A drone's seed hopper swings 14° each way on two of these, one at each side. Each is fixed in a 6 mm aluminium plate that has an M22 × 1 thread. From the plate's outer face, a 0.5 mm washer with a 25.4 mm bore comes first, and then a 25 × 37 × 7 mm ball bearing from 12 to 19 mm, already fitted in the hopper. Its inner ring is 28.8 mm across, and a cover beyond it has a 32 mm hole. The axle must go in from outside, through the bearing, and keep the hopper from sliding off. A hard landing loads it with about 500 N. Sixty are needed a year.

Because it enters through the bearing, everything ahead of the head must pass a 25 mm bore. The M22 thread does, and the journal behind it is 24.98 mm, a sliding fit. A shoulder stops on the plate, and a 28.6 mm head at 19 mm holds the bearing's inner ring without touching the cover.

I turn it from 7075, with journal and thread in one chucking so that the hopper's two bearings line up. It is hollow, 21 mm inside, with a 14 mm hexagon at the bottom for a key.

The weakest place is the undercut behind the thread, 20.6 mm across outside the hexagon. There 500 N at 15.5 mm makes 7.8 N m, or about 12 MPa.

The part in CadQuery (millimetres):

```python
"""Pivot axle. Screws into the head plate with M22 x 1, by a 14 mm key."""

import math

import cadquery as cq

HEAD_PLATE_Y = 169
HEAD_PLATE_T = 6
HEAD_FACE = HEAD_PLATE_Y + HEAD_PLATE_T
AXLE_THREAD = 22
RIM_Y = 186
BOSS_OUT = 8

AXLE_JOURNAL = RIM_Y + BOSS_OUT - HEAD_FACE
AXLE_TOP, AXLE_KEY, AXLE_R = AXLE_JOURNAL + 2.5, 14, 12.49  # 25 g6, so that it screws in through its 6805 bearing
AXLE_OUTSIDE = [(10.3, -7), (AXLE_THREAD / 2, -6.3), (AXLE_THREAD / 2, -1.6), (10.3, -1.6), (10.3, 0), (12.1, 0), (AXLE_R, 0.4), (AXLE_R, AXLE_JOURNAL),
                (14.3, AXLE_JOURNAL), (14.3, AXLE_TOP)]
AXLE_INSIDE = [(10.5, AXLE_TOP), (10.5, 4), (AXLE_KEY / 2, 4), (AXLE_KEY / 2, -7)]

key = cq.Workplane("XY").polygon(6, (AXLE_KEY + 0.1) / math.cos(math.pi / 6)).extrude(7, both=True)

result = (
    cq.Workplane("XZ")
    .polyline(AXLE_OUTSIDE + AXLE_INSIDE)
    .close()
    .revolve(360, (0, 0, 0), (0, 1, 0))
    .cut(key)
)
```
